When a fuse switch opens under load, an arc forms at the upper fork of each pole. Five steel plates split and cool it. This part holds them in front of the fork and lets the gas out behind. Heights are from the housing's floor, depths from the plates' rear edges toward the fork.

- Plates: 33.6 mm wide, 19.9 mm deep and 1.5 mm thick. The first lies at 55 mm, the others follow every 3.5 mm.
- Floor: nibs 7.4 mm apart, from −0.2 to 7.2 mm deep, locate the part on both sides. The pit is 40.2 mm wide here.
- Terminal: a bar 30 mm wide runs along the middle of the floor.
- Hood: its chamber is 38.9 mm wide, with its roof at 72.8 mm. It runs from 7 mm behind the plates to 20.3 mm deep.
- The fuse's blade needs the middle free.
- Surroundings: hot arc gas, 690 V.

Make 60,000 a year.

The plates must stay apart and insulated in hot gas, so I mould the holder in flame-retardant PA6-GF30.

Two cheeks carry the plates by their side edges and leave 30 mm free between them for the blade. The grooves open toward the fork. The plates slide in from there, and the hood's chamber wall then shuts them in, so no clip or screw is needed. This is also the direction in which the mould opens, so the grooves need no slides. They taper from 2.1 mm at the mouth to 1.7 mm at the bottom, which guides a 1.5 mm plate in and leaves it little play.

The rear wall is 2 mm thick. It has ten slots of 12 × 1.4 mm, two below each plate, through which the gas leaves.

Two legs carry the cheeks up from the floor. They stand 34 mm apart to straddle the 30 mm bar, and their 7 mm feet drop between the nibs.

The model, in build123d:

```python
"""Arc holder."""

from build123d import *

WALL = 2.5
THIN = 2
DRAFT = 0.5
FLOOR = 27
CHUTE_Y = (62, 82)
CHEEK_X = (17, 19.3)
CHUTE_LEG = 7
CHUTE_TOP = 99.5
ARC_T = 1.5
ARC_LEVELS = [82 + 3.5 * k for k in range(5)]
ADD = Mode.ADD
CUT = Mode.SUBTRACT


def about(half, middle=0):
    return middle - half, middle + half


def patch(xs, ys, mode=ADD):
    """A rectangle in the open sketch."""
    with Locations((sum(xs) / 2, sum(ys) / 2)):
        Rectangle(abs(xs[1] - xs[0]), abs(ys[1] - ys[0]), mode=mode)


def draw_out(sketch, zs, mode=ADD, draft=DRAFT):
    """Extrudes a sketch from one level to another; it narrows on the way by the draft."""
    way = Vector(0, 0, zs[1] - zs[0])
    solids = [Solid.extrude(Pos(Z=zs[0]) * face, way) for face in sketch.faces()]
    if draft:
        solids = [s.draft(s.faces().sort_by(Axis.Z)[1:-1], Plane((0, 0, zs[0]), z_dir=way), draft) for s in solids]
    add(solids, mode=mode)


def block(xs, ys, zs, mode=ADD, r=0, draft=DRAFT):
    with BuildSketch() as plan:
        patch(xs, ys)
        if r:
            fillet(plan.vertices(), r)
    draw_out(plan.sketch, zs, mode, draft)


def symmetric(plane):
    split(bisect_by=plane)
    mirror(about=plane)


# Lies on its vented wall: y out from the mounting plate, z toward the fork. The hood shuts the plates into its grooves
depth = CHUTE_Y[1] - CHUTE_Y[0]
with BuildPart() as holder:
    block(about(CHEEK_X[1]), (ARC_LEVELS[0] - 5, CHUTE_TOP), (0, -THIN))
    block(CHEEK_X, (FLOOR, CHUTE_TOP), (0, CHUTE_LEG))
    block((CHEEK_X[0] - THIN, CHEEK_X[1]), (ARC_LEVELS[0] - WALL, CHUTE_TOP), (0, depth))
    for z in ARC_LEVELS:
        block((0, CHEEK_X[0] + 0.1), about(ARC_T / 2 + 0.28, z + ARC_T / 2 + 0.1), (depth, 0), CUT)
        block((THIN, CHEEK_X[0] - 3), (z - 1.6, z - 0.2), (0, -THIN), CUT, draft=0)
    symmetric(Plane.YZ)

result = holder.part
```
